Each wheel axle of the robot turns in two sealed 6004 ball bearings that stand 32 mm apart, face to face. We need the piece that keeps their inner rings at that distance while the axle's nut clamps the stack against a collar.

The axle is 20 mm in diameter between the bearings. An inner ring's face runs from 20 to 27 mm; beyond that come the bearing's seal and the outer ring, which stand still and must not be touched. The housing's bore is 42 mm. Take 15 kN as the highest clamping force. The space is closed off from the weather.

There are four wheels on a robot, so 100 pieces a year.

The clamping force must go from ring to ring and nowhere else, which calls for a plain sleeve 32 mm long. Its outside is 26 mm, within the 27 mm of the rings, so that it stays off the seals. The bore is 20.3 mm and slips over the axle without taking part in locating anything.

Edges broken by 0.3 mm leave an end face from 20.9 to 25.4 mm, or 164 mm². At 15 kN that is 92 MPa, well within free-cutting steel.

It is turned from the bar in two chuckings. What matters is that both ends are square to the bore, as a tilted face would bend the axle when the nut is drawn up. Zinc plating protects it in store and during assembly.

CAD program (build123d, mm):

```python
"""Bearing spacer."""

from build123d import *

AXLE_D = 20
AXLE_COLLAR = 25
BEARING_GAP = 32


def outline(plane, points, radius=0):
    with BuildSketch(plane) as sketch:
        Polygon(*points, align=None)
        if radius:
            fillet(sketch.vertices(), radius)
    return sketch.sketch


def turned(profile, axis=Axis.Z, mode=Mode.ADD):
    """Revolves a profile of (radius, place along the axis)."""
    sketch = outline(Plane.XZ, profile) if axis == Axis.Z else outline(Plane.XY, [(x, r) for r, x in profile])
    revolve(sketch, axis, mode=mode)


def ring(outside, inside, z0, z1, c=0.3):
    """The profile of a sleeve with broken edges."""
    r, R = inside / 2, outside / 2
    return [(r + c, z0), (R - c, z0), (R, z0 + c), (R, z1 - c), (R - c, z1), (r + c, z1), (r, z1 - c), (r, z0 + c)]


with BuildPart() as part:
    turned(ring(AXLE_COLLAR + 1, AXLE_D + 0.3, 0, BEARING_GAP))

result = part.part
```
